- Holds the free edge of a plug-in tilt sensor, so that the sensor moves with the robot's frame and doesn't shake on its pins.
- Below: main circuit board, 1.6 mm thick, 3.2 mm hole; its top is z = 0.
- Above: sensor board, 1.6 mm thick, 3.1 mm hole straight over the other. Its socket and header hold its underside at z = 11.
- Both boards are fixed with M3 screws 6 mm long, put in from outside.
- The hole's centre is 2.6 mm from the sensor board's nearest edge.
- Only light forces, but the board must not be bent.
- Assembled by hand; 2,000 a year.

The length is the size that matters. It is exactly 11 mm, the height of socket plus header, so tightening the screws doesn't bend the sensor board or strain its pins.

Each screw passes 1.6 mm of board and reaches 4.4 mm in. Two of them take 8.8 mm, so they can't meet, and one M3 thread right through serves both ends. The pillar has no top or bottom to mix up.

It is turned from brass hexagon bar, 4.7 mm across flats. Brass cuts and taps quickly, and the flats let fingers or a small spanner hold it while the second screw is tightened. The wall over the thread is 0.85 mm at the flats, enough for such light screws. The ends are chamfered outside and at the thread.

The part in CadQuery (millimetres):

```python
"""Sensor pillar."""

import math
import cadquery as cq

M3 = 3
COLUMN_AF = 4.7
COLUMN_CHAMFER = 0.4
PILLAR_L = 11


def turned(points):
    """A solid of revolution about z from its (radius, height) outline."""
    return cq.Workplane("XZ").polyline(points).close().revolve(360, (0, 0, 0), (0, 1, 0))


def bore(d, length, chamfer):
    """A hole from z = 0 up, with a lead-in at both ends."""
    r = d / 2
    return turned([(0, 0), (r + chamfer, 0), (r, chamfer), (r, length - chamfer), (r + chamfer, length), (0, length)])


def hex_bar(af, length, chamfer):
    """Hexagon bar with flats toward y, its corners chamfered at both ends."""
    corner = af / math.sqrt(3) + 0.1
    return (
        cq.Workplane("XY")
        .polygon(6, 2 * af / math.sqrt(3))
        .extrude(length)
        .intersect(turned([(0, 0), (corner - chamfer, 0), (corner, chamfer), (corner, length - chamfer), (corner - chamfer, length), (0, length)]))
    )


result = hex_bar(COLUMN_AF, PILLAR_L, COLUMN_CHAMFER).cut(bore(M3, PILLAR_L, 0.2))
```
